Each landing leg of a cargo drone is a tube that meets the flat underside of the hub at a slant. This part joins the two. Use as datum the point where the tube's axis meets that underside.

The tube leans outward by 22.5° from the vertical. It is 18 mm outside, and its square end lies 9 mm down the axis. A 3.2 mm hole crosses it 21 mm down, running fore and aft.

The hub plate is 3 mm thick. It has four 4.5 mm holes, 6 mm to each side of the datum across the aircraft and 14 mm fore and aft, for M4 x 10 screws from above.

A loaded touchdown puts about 0.9 kN along the tube and 1.1 kN across it, in the plane of its lean. The leg must not work loose or turn, and must be replaceable. Make 600 a year.

The slant is cut into the socket's top face, so the plate stays flat and the tube's end square. I mill the part from 6061.

The tube enters a blind bore of 18.1 mm, 33 mm deep. Its end bears on the floor, 9 mm below the datum, so the push along the leg doesn't rely on friction. The ring around it is 24 mm across, with a wall of nearly 3 mm.

Play would hammer at every landing. A 1.5 mm saw slit and an M3 screw across an ear pinch the ring onto the tube. A bolt through the 3.2 mm cross hole keeps the leg from dropping out or turning. It runs fore and aft, on the tube's neutral axis for the landing's bending. Spot faces seat its head and nut.

The head is 42 mm long fore and aft, and its M4 threads are 8.2 mm deep for 7 mm of screw.

The model, in FreeCAD:

```python
"""Leg socket. The origin is the datum; z runs up the axis of the tube (the strut), x outboard and square to it, y fore and aft."""

import math
import FreeCAD as App
import Part
from FreeCAD import Vector

PITCHES = {3: 0.5, 4: 0.7, 5: 0.8}
CLEAR = {3: 3.4, 4: 4.5, 5: 5.5}  # clearance holes
CLAMP_PLAY = 0.1  # slit clamps slide on drawn tube
SPLAY = 22.5
STRUT_D = 18
STRUT_BORE = STRUT_D + CLAMP_PLAY
SOCKET_HEAD, SOCKET_W, SOCKET_HEAD_H, SOCKET_R = (-15, 17.5), 42, 16, 4
SOCKET_D, SOCKET_L, SOCKET_FLOOR, SOCKET_SCREW, SOCKET_TAP = 24, 42, 9, (6, 14), 8.2
SOCKET_BOLT, BOLT_SEAT, BOLT_SPOT, BOLT_HOLE = -21, 11.5, 8, 3.2  # a bolt crosses socket and strut, on the strut's neutral axis
EAR_W, EAR_SCREW, SLIT_W, SLIT_R, SLIT_END = 13, (13.5, -35), 1.5, 16, (23, -24)
INSIDE_R, SPOT_D = 4.3, 6  # milled inside corners; spot faces


def corners(x, y):
    return [(x, y), (-x, y), (-x, -y), (x, -y)]


def hole(at, way, d, depth):
    return Part.makeCylinder(d / 2, depth, Vector(*at), Vector(*way))


def tapped(at, way, d, depth):
    """A blind thread, with its core drilled two pitches deeper."""
    return [
        hole(at, way, d, depth),
        hole(at, way, d - PITCHES[d], depth + 2 * PITCHES[d]),
    ]


def round_corners(shape, points, r):
    """Round the upright edges that stand at the given points."""
    edges = [
        e for e in shape.Edges
        if any(math.hypot(e.CenterOfMass.x - x, e.CenterOfMass.y - y) < 0.05 for x, y in points)
    ]
    return shape.makeFillet(r, edges)


def eared_ring(d, width, left, right, corner, height):
    """A ring with a bar across it from left to right, as a cutter leaves it."""
    ring = Part.makeCylinder(d / 2, height)
    bar = Part.makeBox(right - left, width, height, Vector(left, -width / 2, 0))
    ring = ring.fuse(bar).removeSplitter()
    ring = round_corners(ring, corners(math.sqrt(d**2 - width**2) / 2, width / 2), INSIDE_R)
    return round_corners(ring, corners(max(-left, right), width / 2), corner)


SOCKET_FACE = App.Placement(Vector(0, 0, 0), App.Rotation(Vector(0, 1, 0), SPLAY))


def cross_bolt_hole(z):
    """Across a strut's axis, with a spot face at each end."""
    holes = []
    for s in (1, -1):
        holes.append(hole((0, 0, z), (0, s, 0), BOLT_HOLE, BOLT_SEAT))
        holes.append(hole((0, s * BOLT_SEAT, z), (0, s, 0), BOLT_SPOT, BOLT_SEAT))
    return holes


# head, cut off along the splayed face
head = Part.makeBox(
    SOCKET_HEAD[1] - SOCKET_HEAD[0], SOCKET_W, 2 * SOCKET_HEAD_H,
    Vector(SOCKET_HEAD[0], -SOCKET_W / 2, -SOCKET_HEAD_H),
)
head = round_corners(head, [(x, y) for x in SOCKET_HEAD for y in (-SOCKET_W / 2, SOCKET_W / 2)], SOCKET_R)
above = Part.makeBox(80, 80, 40, Vector(-40, -40, 0))
head = head.cut(above.transformed(SOCKET_FACE.toMatrix()))

ring = eared_ring(SOCKET_D, EAR_W, 0, SOCKET_HEAD[1], 1, SOCKET_L - SOCKET_HEAD_H)
socket = head.fuse(ring.translated(Vector(0, 0, -SOCKET_L))).removeSplitter()

# bore, with a lead-in at its mouth
cutters = [
    Part.makeCylinder(STRUT_BORE / 2, SOCKET_L - SOCKET_FLOOR, Vector(0, 0, -SOCKET_L)),
    Part.makeCone(STRUT_BORE / 2 + 0.5, STRUT_BORE / 2, 0.5, Vector(0, 0, -SOCKET_L)),
]

# the slitting saw's way
saw = Part.makeCylinder(SLIT_R, SLIT_W, Vector(SLIT_END[0], -SLIT_W / 2, SLIT_END[1]), Vector(0, 1, 0))
run = Part.makeBox(
    2 * SLIT_R, SLIT_W, 2 * SLIT_R,
    Vector(SLIT_END[0] - SLIT_R, -SLIT_W / 2, SLIT_END[1] - 2 * SLIT_R),
)
cutters.append(saw.fuse(run).removeSplitter())

cutters.append(hole((EAR_SCREW[0], EAR_W / 2, EAR_SCREW[1]), (0, 1, 0), SPOT_D, SOCKET_D))
cutters.append(hole((EAR_SCREW[0], 0, EAR_SCREW[1]), (0, 1, 0), CLEAR[3], SOCKET_D))
cutters.append(hole((EAR_SCREW[0], 0, EAR_SCREW[1]), (0, -1, 0), 3, SOCKET_D))
cutters += cross_bolt_hole(SOCKET_BOLT)
for x, y in corners(*SOCKET_SCREW):
    at = SOCKET_FACE.multVec(Vector(x, y, 0))
    way = SOCKET_FACE.Rotation.multVec(Vector(0, 0, -1))
    cutters += tapped(at, way, 4, SOCKET_TAP)

for cutter in cutters:
    socket = socket.cut(cutter)

result = socket.removeSplitter()
Part.show(result)
```
